Closing plug for a gripper cylinder that lies inside a turning shaft. It also steadies the end of the rotor that drives the shaft.

- Datum: the cap's outer face, z 0, which a steel disc holds; z runs into the cylinder.
- Cylinder Ø20, with a recess of Ø21.4 at its mouth from z 0.2 to 1.7.
- The piston must stop at z 15.2.
- Worst push on the cap: piston landing under 6.5 bar and a 63 N spring, about 250 N.
- Airtight at 6.5 bar, 5 to 60 °C.
- Rotor nose Ø5.98, reaching to z 3.7. It turns with the cap but may tilt slightly. Air on the rotor's vane presses it sideways into the cap with up to about 230 N.
- 500 a year.

Everything here is round and concentric, so the cap is turned from 6061-T6 and anodised. 250 N is little for a solid plug.

Its length is set by the piston's stop: the plug fills the cylinder from its mouth to z 15.2, and its end face is the stop. At Ø19.92 it slides in freely. A groove at z 11.7, 2 mm wide with a Ø17.5 floor, takes an O-ring of 1.5 mm cord with 17% squeeze.

The rim is 1.5 mm thick and Ø21.3. It keeps 0.2 mm off the bottom of its recess, so the disc alone decides where the cap sits.

The rotor's nose runs in a reamed Ø6 hole with 0.02 mm of play. The hole must be masked for anodising: a coat of 10 µm would take half of this play, and a hard coat, which closes a bore by 0.025 mm, would shut the nose out. The nose bears on 2.7 mm of the hole's length, where its 230 N make 14 MPa, which is little for 6061-T6. The hole is blind and leaves about 6 mm of solid metal toward the cylinder, so it needs no seal.

CAD program (FreeCAD, mm):

```python
"""Cylinder cap. Closes the cylinder, stops the piston, and centres the rotor's nose.

Sizes that end in _AT are stations along the whole product's axis; CAP_AT is the brief's z 0, and the solid's origin.
"""

import FreeCAD as App
import Part
from FreeCAD import Vector


class Drilling:
    """A drilled hole; depths count from its mouth."""

    def __init__(self, d, depth, ream, length, mouth):
        self.d = d
        self.depth = depth
        self.ream = ream
        self.length = length  # of the reamed part
        self.mouth = mouth  # chamfer


LEAD = 0.5
ANODISED_RUN = 0.08  # in a hard-anodised bore, which the coat closes by 0.025
SPIGOT_PLAY = 0.1
CLAMP_GAP = 0.2  # left open beside a clamped face, so that this alone bears
GLAND_W = 2
GLAND_H = 1.25
PILOT_D = 6
SLEEVE_AT = 58.5
CAP_AT = SLEEVE_AT - CLAMP_GAP
CYLINDER_D = 20
CAP_RIM_D, CAP_RIM_L, CAP_SEAL_AT = 21.4, 1.5, 70
CAP_PILOT = Drilling(PILOT_D - 0.2, 7, ream=PILOT_D, length=5, mouth=LEAD)
PISTON_AT = 73.5
Z = Vector(0, 0, 1)


def profile(points):
    """The face through (radius or x, z) points, in the XZ plane."""
    corners = [Vector(r, 0, z) for r, z in points]
    return Part.Face(Part.makePolygon(corners + corners[:1]))


def turned(points, zero=0):
    """Revolves a line of (diameter, station) points, closed along the axis; the piece's origin lies at station zero."""
    line = [(d / 2, s - zero) for d, s in points]
    return profile([(0, line[0][1]), *line, (0, line[-1][1])]).revolve(Vector(0, 0, 0), Z, 360)


def land(d, start, end, first=0, last=0):
    """A diameter between two stations; chamfers are positive on a shaft and negative in a bore."""
    return ([(d - 2 * first, start)] if first else []) + [(d, start + abs(first)), (d, end - abs(last))] + ([(d - 2 * last, end)] if last else [])


def groove(d, root, middle, width=GLAND_W):
    return [(d, middle - width / 2), (root, middle - width / 2), (root, middle + width / 2), (d, middle + width / 2)]


def grooved(line, *grooves):
    """A land with grooves in it."""
    return sorted(line + sum(grooves, []), key=lambda point: point[1])


def drill(shape, hole):
    """Cuts a Drilling up the axis from the origin."""
    line = land(hole.ream, 0, hole.length, -hole.mouth) + land(hole.d, hole.length, hole.depth)
    tool = profile([(0, 0), *((d / 2, z) for d, z in line), (0, hole.depth + 0.3 * hole.d)]).revolve(Vector(0, 0, 0), Z, 360)
    return shape.cut(tool)


def cap_line():
    plug = CYLINDER_D - ANODISED_RUN
    return [*land(CAP_RIM_D - SPIGOT_PLAY, CAP_AT, CAP_AT + CAP_RIM_L),
            *grooved(land(plug, CAP_AT + CAP_RIM_L, PISTON_AT, 0, LEAD), groove(plug, CYLINDER_D - 2 * GLAND_H, CAP_SEAL_AT))]


cap = turned(cap_line(), CAP_AT)
cap = drill(cap, CAP_PILOT)

result = cap
Part.show(result)
```
